In a servo gearbox a fixed steel pin, 1.5 mm across, carries two gears. Each end of the pin sits in a plastic shell, and this part goes between pin and plastic.
- Datum: the face toward the gears.
- The shell's hole is 2.97 mm across and 1.5 mm deep, with a chamfer 0.3 mm deep at its mouth, in a boss 4.8 mm across.
- The datum face stands 0.1 mm clear of the boss, because a steel gear turns against it.
- The pin enters from that face by hand, at one end without being seen. At the other end it runs on 0.5 mm past the back of this part.
- Side load through the pin: up to 125 N, at stall.
- Greased; must stay put without glue.
- 200,000 a year, two per servo.

Pressed straight into plastic, the pin would bear on 1.5 x 1.2 mm, beyond the hole's chamfer: 125 ÷ 1.8 = 69 MPa, enough for the seat to creep and the gears to drift apart. A bush 3 mm across, which bears on 1.1 mm of its length because its back edge is broken too, brings that down to 125 ÷ 3.3 = 38 MPa.

Free-cutting brass C360 is turned from bar, knurled and reamed in a short cycle, and its end face runs well against a greased steel gear.

The bush is 1.6 mm long, so it fills the hole and stands 0.1 mm proud. Its outside is 0.03 mm over the hole, which holds it without glue. The bore is 1.51 mm and goes right through: 0.01 mm of play lets the pin slide in by hand and adds little to the gears' own. A chamfer 0.3 mm deep at the thrust face catches the pin when it is entered blind. The outer edges are broken by 0.1 mm to start the press.

The model, in FreeCAD:

```python
"""Pin bush. Its back is on z = 0; the datum, the face toward the gears, is on top at z = 1.6."""

import FreeCAD as App
import Part
from FreeCAD import Vector

LEAD_IN, BREAK = 0.3, 0.1  # the chamfer that guides the pin in, and a broken edge
CENTRE_PIN_D = 1.5
PIN_PLAY = 0.01
BUSH_D = 3
BUSH_H = 1.6

r_bore = (CENTRE_PIN_D + PIN_PLAY) / 2
r_bush = BUSH_D / 2

profile = Part.makePolygon([
    Vector(r_bore, 0, 0),
    Vector(r_bore, 0, BUSH_H - LEAD_IN),
    Vector(r_bore + LEAD_IN, 0, BUSH_H),
    Vector(r_bush - BREAK, 0, BUSH_H),
    Vector(r_bush, 0, BUSH_H - BREAK),
    Vector(r_bush, 0, BREAK),
    Vector(r_bush - BREAK, 0, 0),
    Vector(r_bore, 0, 0),
])
bush = Part.Face(profile).revolve(Vector(0, 0, 0), Vector(0, 0, 1), 360)

result = bush
Part.show(result)
```
